Design the inside rib for the two moving surfaces on an unmanned aircraft's tail, four to a surface and sixteen a year. Each surface is a closed metal skin with an inside nose radius of 16.1 mm about the hinge line and flat sides that close in at 6.7 degrees each; a trailing-edge strip inside it begins 116 mm behind the hinge. The rib keeps that shape and passes the hinge's load, up to 263 N from the control rod, between the skin and a 4 mm rod on the hinge line that turns with the surface.

The rib has to fill a teardrop, take a rod and offer the thin skin a wide edge for glue. Plywood 6 mm thick does all three at little weight, and a laser cuts the outline straight from the sheet with no tool.

The outline follows the skin's inside at a distance of 0.15 mm, which is the glue's room. Its nose radius is therefore 15.95 mm. It stops 112 mm behind the hinge, 4 mm short of the trailing-edge strip, so the two never fight over the skin's position.

The rod's hole is 4.2 mm, an easy fit, since the rod doesn't turn in the rib. Even if one rib took the whole 263 N, the pressure in the hole would be 263 / (4 × 6) = 11 MPa, which plywood bears.

The model, in CadQuery:

```python
"""Tail surface rib."""

import math
import cadquery as cq


def sin(degrees):
    return math.sin(math.radians(degrees))


def cos(degrees):
    return math.cos(math.radians(degrees))


SURFACE_CHORD = 138
RIB = 6
SURFACE_SHEET = 0.4
TAIL_NOSE_R = 16.5
HINGE_ROD = 4
SURFACE_RIB_END = 112


def wedge_angle(r):
    return math.degrees(math.asin((r - SURFACE_SHEET) / SURFACE_CHORD))


def teardrop(r, angle, length):
    """An open line round a nose of radius r, with two straight legs that close in at that angle."""
    x, y = r * sin(angle), r * cos(angle)
    end_x, end_y = x + length * cos(angle), y - length * sin(angle)
    return (
        cq.Workplane("XY")
        .moveTo(end_x, end_y)
        .lineTo(x, y)
        .threePointArc((-r, 0), (x, -y))
        .lineTo(end_x, -end_y)
    )


r = TAIL_NOSE_R

angle, inside = wedge_angle(r), r - SURFACE_SHEET - 0.15
line = teardrop(inside, angle, (SURFACE_RIB_END - inside * sin(angle)) / cos(angle))

result = (
    line.close()
    .moveTo(0, 0)
    .circle((HINGE_ROD + 0.2) / 2)
    .extrude(RIB)
)
```
